Each of a lathe's five slides is driven by a ball screw. One bracket holds the screw's thrust unit and the servo in line. Datum: the screw's axis and thrust shoulder; x toward the nut, z toward the slide's table, in mm.
- Thrust unit: pilot 57, x −32 to 0; flange 85 across, x −54 to −32, with four M6 screws on 70, put in from the motor's side.
- Servo: flange 100 square on x −156, spigot 95 x 3, four M8 on 115.
- Coupling: 44 across, x −123 to −73; clamp screws at x −116 and −80, y 15, turned from +z.
- Slide's base: seat z −5, M8 threads at x −66 and −20, y ±66.
- Room: y ±54, z ±54; above the seat y ±81, z up to 31, for x −94 to −1. Carriages and table run past it.
- Thrust 1,800 N, peak 5,400, both ways.
- Oil mist. 1,500 a year.

Screw and servo must share one axis, so I put both seats into one closed body and bore them from the motor's end in one clamping: 95.04 for the spigot, 88 through the middle, 57.04 for the pilot. The 88 passes the thrust unit's flange, which then sits on a shoulder 30 mm thick. Pulled away from it at peak, each M6 carries 5,400/4 = 1,350 N, or 67 N/mm².

At 1,500 a year a pattern pays, so the body is sand cast in GJL-300. A core leaves at least 3 mm to bore, and the sides taper from a parting plane through the axis. The body is 104 square, which leaves 8 mm of wall beside the bore and full corners for the servo's M8 threads.

Two ears, 20 thick, rest on the base. Their seat lies only 5 mm from the axis, so the peak thrust tips the bracket with just 27 N m. Their ends stay as cast, and a sand casting this wide can be out by 1 mm, which is all that ears out to y ±80 would leave beside the carriages. So they end at y ±77, 4 mm from the carriages, which still leaves 4 mm beyond the M8 heads. A milled window of 75 x 52 lets a key reach both clamp screws.

The part in CadQuery (millimetres):

```python
"""Motor bracket."""

import math
import cadquery as cq

DRAFT = 1.5
FILLET = 4
STOCK = 3
CHAMFER = 0.5

BRACKET_SEAT = -5
MOTOR_FACE = -156


def casting_half(ear):
    """A cast body that narrows from its outline at z = 0 to rounded edges, with a pocket above each ear."""
    x0, x1 = MOTOR_FACE - STOCK - 1, STOCK - 1
    corners = [(x0, -52), (-84, -52), (-84, -77), (x1, -77), (x1, 77), (-84, 77), (-84, 52), (x0, 52)]
    outline = (
        cq.Sketch()
        .polygon([*corners, corners[0]])
        .vertices("not(<Y or >Y)")
        .fillet(6)
        .reset()
        .vertices("<Y or >Y")
        .fillet(8)
        .reset()
    )
    body = (
        cq.Workplane("XY")
        .placeSketch(outline)
        .extrude(52, taper=DRAFT)
        .faces(">Z")
        .edges()
        .fillet(FILLET)
    )
    wall = 49.9 + (60 - ear) * math.tan(math.radians(DRAFT))
    pocket = (
        cq.Workplane("YZ", origin=(-200, 0, 0))
        .polyline([(49.9, 60), (wall, ear), (120, ear), (120, 60)])
        .close()
        .extrude(240)
        .edges("|X and <Z")
        .fillet(FILLET)
    )
    return body.cut(pocket).cut(pocket.mirror("XZ"))


casting = casting_half(15 + STOCK).union(casting_half(STOCK - BRACKET_SEAT).mirror("XY"))

# End faces and ears
length = -2 - MOTOR_FACE
middle = (MOTOR_FACE - 2) / 2
envelope = (
    cq.Workplane("XY", origin=(middle, 0, 0))
    .box(length, 106, 120)
    .union(
        cq.Workplane("XY", origin=(middle, 0, (BRACKET_SEAT + 15) / 2))
        .box(length, 200, 15 - BRACKET_SEAT)
    )
)

window = (
    cq.Workplane("XY", origin=(-97.5, 0, 30))
    .rect(75, 52)
    .extrude(40)
    .edges("|Z")
    .fillet(10.5)
)

bore = (
    cq.Workplane("XY")
    .polyline([
        (MOTOR_FACE, 0),
        (MOTOR_FACE, 95.04 / 2 + CHAMFER),
        (MOTOR_FACE + CHAMFER, 95.04 / 2),
        (MOTOR_FACE + 5, 95.04 / 2),
        (MOTOR_FACE + 5, 88 / 2 + CHAMFER),
        (MOTOR_FACE + 5 + CHAMFER, 88 / 2),
        (-32, 88 / 2),
        (-32, 57.04 / 2),
        (-2, 57.04 / 2),
        (-2, 0),
    ])
    .close()
    .revolve(360, (0, 0, 0), (1, 0, 0))
)

bracket_screws = (
    cq.Workplane("XY", origin=(-43, 0, BRACKET_SEAT))
    .rarray(46, 132, 2, 2)
    .circle(9 / 2)
    .extrude(20)
)
thrust_screws = (
    cq.Workplane("YZ", origin=(-32, 0, 0))
    .polarArray(70 / 2, 45, 360, 4)
    .circle(6 / 2)
    .extrude(15)
)
motor_screws = (
    cq.Workplane("YZ", origin=(MOTOR_FACE, 0, 0))
    .polarArray(115 / 2, 45, 360, 4)
    .circle(8 / 2)
    .extrude(13.75)
)

# Seats an FK20 support at one end and the servo's spigot at the other
result = (
    casting.intersect(envelope)
    .cut(window)
    .cut(bore)
    .cut(bracket_screws)
    .cut(thrust_screws)
    .cut(motor_screws)
)
```
